A Wi-Fi antenna is to be sunk into the steel side of a vehicle, so that passing objects do not catch its rod.

- The side is 1.9 mm sheet with an upright 44 × 172 mm cut-out, corner radius 2 mm.
- The antenna has an M12 stud, 46 mm above the cut-out's centre, with a nut behind.
- Its rod is 17 mm thick and reaches from 78 mm below that centre to 80 mm above it. The rod's axis is 14 mm above the antenna's foot.
- The rod may stand no more than 2 mm proud of the side. The swivel joint, 22 mm across and 36 mm high, may stand 15 mm proud.
- The holder must let radio waves through and go in from outside without tools.
- 120 a year, indoors.

Steel round the rod would screen it, so the pocket is PA12. Powder printing suits the closed box with undercut catches, and 120 pieces a year do not repay a mould.

The floor's inner face lies 22 mm below the side. The top of the rod is 14 + 8.5 = 22.5 mm above its foot, hence only 0.5 mm proud and still behind the pocket's 2 mm front frame. The joint stands 14 mm out.

The body has 0.6 mm of play in the cut-out, and the 53 × 182 mm frame hides the edge. Two sloped catches, each 30 mm long, spring in behind the sheet. They overlap it by 0.8 mm a side with the body centred, and have 0.3 mm of play behind it.

Walls and floor are 2 mm thick, thin enough for the sides to give as the catches pass. A 12.5 mm hole takes the stud.

The model, in CadQuery:

```python
"""Antenna pocket. Snaps into the side and lets the antenna radiate from below its face, which is Z = 0."""

import cadquery as cq

T_COVER = 1.9
ANTENNA_FRAME = (53, 182)
ANTENNA_CUT = (44, 172)
ANTENNA_DEPTH = 24
ANTENNA_UP = 46
SENSOR_PLAY = 0.5
SIGNS = (-1, 1)


def block(w, h, z0, z1, r):
    """Rectangular pad with rounded corners, from z0 to z1."""
    return cq.Workplane("XY", origin=(0, 0, z0)).rect(w, h).extrude(z1 - z0).edges("|Z").fillet(r)


ANTENNA_WALL, ANTENNA_PLAY, ANTENNA_BARB, BARB_L, BARB_PLAY = 2, 0.6, 1.1, 30, 0.3

(w, h), wall, barb = [v - ANTENNA_PLAY for v in ANTENNA_CUT], ANTENNA_WALL, ANTENNA_BARB

piece = block(*ANTENNA_FRAME, 0, wall, r=3).union(block(w, h, 0, -ANTENNA_DEPTH, r=3))
for s in SIGNS:
    catch = (
        cq.Workplane("XZ")
        .polyline([
            (s * (w / 2 - 1), -T_COVER - BARB_PLAY),
            (s * (w / 2 + barb), -T_COVER - BARB_PLAY),
            (s * (w / 2 + barb), -T_COVER - 1),
            (s * (w / 2 - 1), -T_COVER - 9),
        ])
        .close()
        .extrude(BARB_L / 2, both=True)
    )
    piece = piece.union(catch)

piece = piece.cut(block(w - 2 * wall, h - 2 * wall, wall, wall - ANTENNA_DEPTH, r=1))
piece = piece.cut(
    cq.Workplane("XY").center(0, ANTENNA_UP).circle((12 + SENSOR_PLAY) / 2).extrude(-ANTENNA_DEPTH)
)

result = piece
```
